- Driven half of a 37 mm mecanum wheel. It takes 20 mN·m at motor stall and 1.5 N of weight.
- Datum: wheel centre, z along the axle toward the motor; mm.
- Motor shaft: 3 in diameter, 2.5 across its flat, tip at z 6.1. Its 4 mm bush ends at z 13.5. Nothing can be fitted to the shaft's end afterwards.
- A screw head beside the shaft reaches z 11.5, from radius 3.5 outward.
- Six right-handed rollers, 60° apart, axes 13.5 from the axle and at 45° to it. Diameter 10 in the middle and 6 at the ends, which lie 11.25 from the middle.
- Their 1.5 pins reach 13 from the middle, with the last 1.4 at this end knurled to 1.56, and must stand at their angle unaided until the wheel is closed.
- The other half meets this one at z -1, with a ring 10.7 outside, 8.3 inside and 2.5 long, slotted 1.3 wide at three places. An ST2.2 screw reaches z 4.
- 20,000 a year, and as many mirrored.

This half carries the torque and the open pins, so it gets the hub. It is moulded in ABS.

The D-shaped bore is 7 mm deep. Three crush ribs, 5 mm long and 0.1 mm tight, hold the wheel on the shaft without a clip. The bore runs out through a 6 mm nose, slim enough to pass the screw head.

The rim is 34.8 mm across, 1.1 mm inside the rolling circle, and notched round each roller end. Each notch ends in a blind 1.5 mm hole on the roller's axis, where the pin is pressed in. These holes are drilled after moulding, since six angled holes would need six core pulls. The wall at their corner is thin, about 0.4 mm.

The hub is hollow to keep its walls even. Inside, three 1.2 mm ribs join a central boss to the hub wall. The other half's slots sit astride them and share the torque, and the boss takes the screw in a 1.8 mm pilot hole.

The part in OpenSCAD (millimetres):

```openscad
// Inner disc RH.

$fn = 96;
eps = 0.01;

WHEEL_D = 37;
TRACK = 50.4;
DRAFT = 0.6;  // degrees, on all tall moulded faces
PIN_DRAFT = 0.8;  // on round bosses and core pins
LEAD_IN = 0.3;
MOTOR_X = 6.1;
GEARBOX_T = 10;
SHAFT_D = 3;
SHAFT_FLAT = 2.5;
SHAFT_L = 8;
ROLLERS = 6;
ROLLER_ANGLE = 45;
ROLLER_D = 10;
ROLLER_END_D = 6;
ROLLER_R = (WHEEL_D - ROLLER_D) / 2;
PIN_D = 1.5;
PIN_HOLE_D = PIN_D;
PIN_HOLE_DEPTH = 1.45;
PIN_HOLE_SINK = 0.15;
DRILL_POINT = 118;
CORE_L = 22.5;
ROLLER_END_PLAY = 0.15;
ROLLER_SIDE_PLAY = 0.35;
DISC_D = 34.8;
TOOTH_Z = 6.7;
WEB_Z = 8.9;
BACK_Z = 10.9;
SCOOP_Z = 10.2;
RIM_IN_D = 26;
DISC_EDGE = 0.9;
HUB_D = 15;
HUB_IN_D = 11;
HUB_BOSS_D = 6;
HUB_RIB = 1.2;
HUB_JOINT_Z = 1;
NOSE_D = 6;
NOSE_L = 2.2;
HUB_PILOT_D = 1.8;
HUB_PILOT_DEPTH = 5.7;
// three crush ribs in the D bore grip the shaft
BORE_PLAY = 0.05;
GRIP_RIB_D = 0.8;
GRIP_RIB_L = 5;
GRIP = 0.1;
SLOPE = tan(DRAFT);

// A drafted block between two values of x and two of y.
// It narrows toward z1 by lean degrees of draft, or widens if lean is negative.
module block(x, y, z0, z1, lean = 0) {
    size = [x[1] - x[0], y[1] - y[0]];
    inset = 2 * (z1 - z0) * tan(lean);
    translate([(x[0] + x[1]) / 2, (y[0] + y[1]) / 2, z0])
        linear_extrude(height = z1 - z0, scale = [1 - inset / size[0], 1 - inset / size[1]])
            square(size, center = true);
}

// A round boss or core pin on the z axis, d across at z0, narrowing toward z1.
module post(d, z0, z1, lean = PIN_DRAFT) {
    far = d / 2 - abs(z1 - z0) * tan(lean);
    translate([0, 0, min(z0, z1)])
        cylinder(h = abs(z1 - z0), r1 = z0 < z1 ? d / 2 : far, r2 = z0 < z1 ? far : d / 2);
}

// The lead-in chamfer of a hole that starts at z and runs along way (1 or -1).
module mouth(d, z, way, size = LEAD_IN, depth = 0) {
    length = depth > 0 ? depth : size + 0.1;
    hull() {
        post(d + 2 * size, z, z + way * length, 45);
        post(d + 2 * size, z, z - way * eps, 0);
    }
}

// Where roller k of a right-handed wheel lies: its own z is its axis.
module roller_place(k = 0) {
    rotate([0, 0, k * 360 / ROLLERS])
        translate([ROLLER_R, 0, 0])
            rotate([-ROLLER_ANGLE, 0, 0])
                children();
}

SEAT_S = CORE_L / 2 + ROLLER_END_PLAY;  // along a roller's axis, from its middle to the face of a disc

// A tapered U along the roller's axis, round toward the disc and open toward the wheel's middle.
module trough(r0, s0, r1, s1) {
    hull() {
        translate([0, 0, s0])
            cylinder(h = s1 - s0, r1 = r0, r2 = r1);
        translate([0, 8, 0])
            rotate([90, 0, 0])
                linear_extrude(height = 8)
                    polygon([[-r0, s0], [r0, s0], [r1, s1], [-r1, s1]]);
    }
}

// What one roller takes out of a disc.
module roller_room() {
    difference() {
        roller_place()
            trough(ROLLER_D / 2 + 0.6, 3.5, ROLLER_END_D / 2 + ROLLER_SIDE_PLAY, SEAT_S);
        translate([0, -DISC_D / 2, SCOOP_Z])
            cube([DISC_D, DISC_D, 5]);
    }
}

// The inner disc's blind hole, drilled on the roller's axis; the pin seats on the drill's cone.
module pin_hole() {
    r = PIN_HOLE_D / 2;
    end = SEAT_S + PIN_HOLE_DEPTH;
    rotate_extrude()
        polygon([[0, SEAT_S - 1], [r, SEAT_S - 1], [r, end], [0, end + r / tan(DRILL_POINT / 2)]]);
    mouth(PIN_HOLE_D, SEAT_S, 1, PIN_HOLE_SINK);
}

// The saw-toothed rim and dished web, with a rounded back edge.
module disc() {
    edge_z = BACK_Z - DISC_EDGE;
    edge_r = DISC_D / 2 - (edge_z - TOOTH_Z) * SLOPE - DISC_EDGE / cos(DRAFT);
    steps = 24;
    difference() {
        rotate_extrude($fn = 192)
            polygon(concat(
                [[0, WEB_Z], [RIM_IN_D / 2 - 2, WEB_Z], [RIM_IN_D / 2, TOOTH_Z], [DISC_D / 2, TOOTH_Z]],
                [for (i = [0:steps])
                    let (a = DRAFT + (90 - DRAFT) * i / steps)
                    [edge_r + DISC_EDGE * cos(a), edge_z + DISC_EDGE * sin(a)]],
                [[0, BACK_Z]]
            ));
        for (k = [0:ROLLERS - 1])
            rotate([0, 0, k * 360 / ROLLERS])
                roller_room();
    }
}

SHAFT_TIP_Z = TRACK / 2 - MOTOR_X - GEARBOX_T / 2 - SHAFT_L;  // from the wheel's middle, toward the motor
nose = BACK_Z + NOSE_L;

// the D bore for the N20's 3 mm shaft
module shaft_bore() {
    flat = SHAFT_FLAT - SHAFT_D / 2;
    rib_top = SHAFT_TIP_Z + GRIP_RIB_L;
    difference() {
        post(SHAFT_D + 2 * BORE_PLAY, SHAFT_TIP_Z, nose, -DRAFT);
        block([flat + BORE_PLAY, SHAFT_D], [-SHAFT_D, SHAFT_D], SHAFT_TIP_Z - eps, nose + eps, DRAFT);
        for (rib = [[0, flat], [120, SHAFT_D / 2], [240, SHAFT_D / 2]])
            rotate([0, 0, rib[0]])
                translate([rib[1] - GRIP + GRIP_RIB_D / 2, 0, 0])
                    hull() {
                        post(GRIP_RIB_D, SHAFT_TIP_Z - eps, rib_top, 0);
                        post(GRIP_RIB_D, rib_top, rib_top + 1, 15);
                    }
    }
}

// The driven disc with the hub, right-handed and before it is drilled; +z is toward the motor.
module moulded_inner_disc() {
    difference() {
        union() {
            difference() {
                union() {
                    disc();
                    post(HUB_D + 0.35, WEB_Z + eps, -HUB_JOINT_Z);
                }
                post(HUB_IN_D, -HUB_JOINT_Z, WEB_Z);
                mouth(HUB_IN_D, -HUB_JOINT_Z, 1);
            }
            post(HUB_BOSS_D + 0.3, WEB_Z + eps, -HUB_JOINT_Z);
            for (turn = [0, 120, 240])
                rotate([0, 0, turn])
                    block([1, HUB_D / 2 - 0.6], [-HUB_RIB / 2, HUB_RIB / 2], -HUB_JOINT_Z, WEB_Z + eps, -DRAFT);
            post(NOSE_D, BACK_Z - eps, nose, 2);
        }
        shaft_bore();
        mouth(SHAFT_D, nose, -1, LEAD_IN, 0.9);
        post(HUB_PILOT_D, -HUB_JOINT_Z, HUB_PILOT_DEPTH - HUB_JOINT_Z);
        mouth(HUB_PILOT_D, -HUB_JOINT_Z, 1);
    }
}

module inner_disc_rh() {
    difference() {
        moulded_inner_disc();
        for (k = [0:ROLLERS - 1])
            roller_place(k)
                pin_hole();
    }
}

inner_disc_rh();
```
